One gear of a servo's train must turn around a fixed post, 11 mm thick, that rises inside it to 3.9 mm above the gear's underside. It is driven at 5.36:1 by an 11-tooth pinion, module 0.4 with +0.55 shift, at 14.3 mm centres, whose teeth end 1.8 mm above the same datum; from 2.1 mm upward an 11.1 mm pinion turns on that neighbouring axis, and a wide wheel sweeps overhead at 7.3 mm. On top it carries a 17-tooth pinion of module 0.4 with +0.25 shift, put in from above, whose teeth are turned down to 7.1 mm and whose lower end sits at 4.1 mm; the torque is 1.3 N m at stall, and 1,500 are needed a year.

The post forces a hollow gear: teeth low down, pinion on top, and a drum between them. 5.36 x 11 gives 59 teeth. With a shift of 0.25 they fill the 14.3 mm centres, and the rim is 24.5 mm across and 1.7 mm thick, so it stays below the 11.1 mm pinion next door.

Above the rim the drum narrows to 16.4 mm, which passes that pinion by 14.3 - 8.2 - 5.55 = 0.55 mm. Its 14 mm bore clears the post by 1.5 mm and leaves a 1.2 mm wall. A 2 mm web closes the top at 6.1 mm, 1.2 mm under the wheel overhead.

I turn, hob and broach it from 16MnCr5 and case harden the teeth, but leave the web soft. The pinion's own teeth sit in a serrated hole in the web, so the 1.3 N m passes through flanks; a 0.015 mm press on the 7.1 mm diameter only holds the pair together.

CAD program (FreeCAD, mm):

```python
"""Drum wheel."""

import math
import FreeCAD as App
import Part
from FreeCAD import Vector

LEAD_IN = 0.3


class Gear:
    def __init__(self, module, teeth, shift, tip, thinning=0.02):
        self.module = module
        self.teeth = teeth
        self.shift = shift
        self.tip = tip  # outside diameter
        self.thinning = thinning  # of each tooth, for backlash


FINE_THINNING = 0.01  # in the last two meshes, whose backlash the horn feels
DRUM_WHEEL = Gear(0.4, 59, 0.25, 24.5)
SECOND_PINION = Gear(0.4, 17, 0.25, 7.8, FINE_THINNING)
PRESSURE_ANGLE = 20
DRUM_WHEEL_T = 1.7
DRUM_D = 16.4
DRUM_H = 6.1
DRUM_CHAMFER = 0.2
DRUM_BLEND = 0.3
DRUM_BORE, DRUM_WEB = 14, 2
SECOND_STUB = (7.1, 6.2, 0.015, LEAD_IN)


def tooth_gaps(gear, height):
    """All the gaps of an involute gear. A tooth lies on +x."""
    alpha, pitch = math.radians(PRESSURE_ANGLE), gear.module * gear.teeth / 2
    base, root = pitch * math.cos(alpha), pitch + gear.module * (gear.shift - 1.25)
    width = gear.module * (math.pi / 2 - 2 * gear.shift * math.tan(alpha)) + gear.thinning
    start, end = max(base, root + 0.15 * gear.module), gear.tip / 2 + 0.05 * gear.module

    def flank(r):
        roll = math.acos(base / r)
        turn = width / (2 * pitch) + (math.tan(roll) - roll) - (math.tan(alpha) - alpha)
        return Vector(r * math.cos(turn), r * math.sin(turn), 0)

    def spline(points):
        curve = Part.BSplineCurve()
        curve.interpolate(points)
        return curve.toShape()

    left = [flank(start + (end - start) * share) for share in (0, 0.15, 0.4, 0.7, 1)]
    right = [Vector(p.x, -p.y, 0) for p in left]
    outside = Part.makePolygon([left[-1], Vector(end + gear.module, 0, 0), right[-1]])
    bottom = Part.Arc(right[0], Vector(root, 0, 0), left[0]).toShape()
    outline = Part.Wire([spline(left)] + outside.Edges + [spline(right), bottom])
    gap = Part.Face(outline).extrude(Vector(0, 0, height))
    return Part.makeCompound([
        gap.rotated(Vector(0, 0, 0), Vector(0, 0, 1), (180 + 360 * i) / gear.teeth)
        for i in range(gear.teeth)
    ])


def serration(pinion, stub, height):
    """The hole in a wheel that grips the turned-down teeth of its pinion."""
    hole = Part.makeCylinder((stub[0] - stub[2]) / 2, height)
    hole = hole.cut(tooth_gaps(pinion, height))
    return hole.fuse(Part.makeCylinder(stub[1] / 2, height)).removeSplitter()


def stub_mouth(stub):
    """The diameter at which the lead-in of a wheel's serrated hole begins."""
    return stub[1] + 2 * stub[3]


def countersink(mouth):
    """The room of a 90 degree lead-in that runs along -z from its mouth."""
    return Part.makeCone(0, mouth / 2, mouth / 2, Vector(0, 0, -mouth / 2))


wheel = Part.makeCylinder(DRUM_WHEEL.tip / 2, DRUM_WHEEL_T)
wheel = wheel.fuse(Part.makeCylinder(DRUM_D / 2, DRUM_H)).removeSplitter()
rim = [e for e in wheel.Edges if e.BoundBox.ZMin > DRUM_H - 0.01]
wheel = wheel.makeChamfer(DRUM_CHAMFER, rim)
foot = [
    e for e in wheel.Edges
    if isinstance(e.Curve, Part.Circle)
    and abs(e.Curve.Radius - DRUM_D / 2) < 0.01
    and abs(e.Curve.Center.z - DRUM_WHEEL_T) < 0.01
]
wheel = wheel.makeFillet(DRUM_BLEND, foot)
wheel = wheel.cut(Part.makeCylinder(DRUM_BORE / 2, DRUM_H - DRUM_WEB))
wheel = wheel.cut(countersink(stub_mouth(SECOND_STUB)).translated(Vector(0, 0, DRUM_H)))
wheel = wheel.cut(serration(SECOND_PINION, SECOND_STUB, DRUM_H))
wheel = wheel.cut(tooth_gaps(DRUM_WHEEL, DRUM_WHEEL_T))

result = wheel.removeSplitter()
Part.show(result)
```
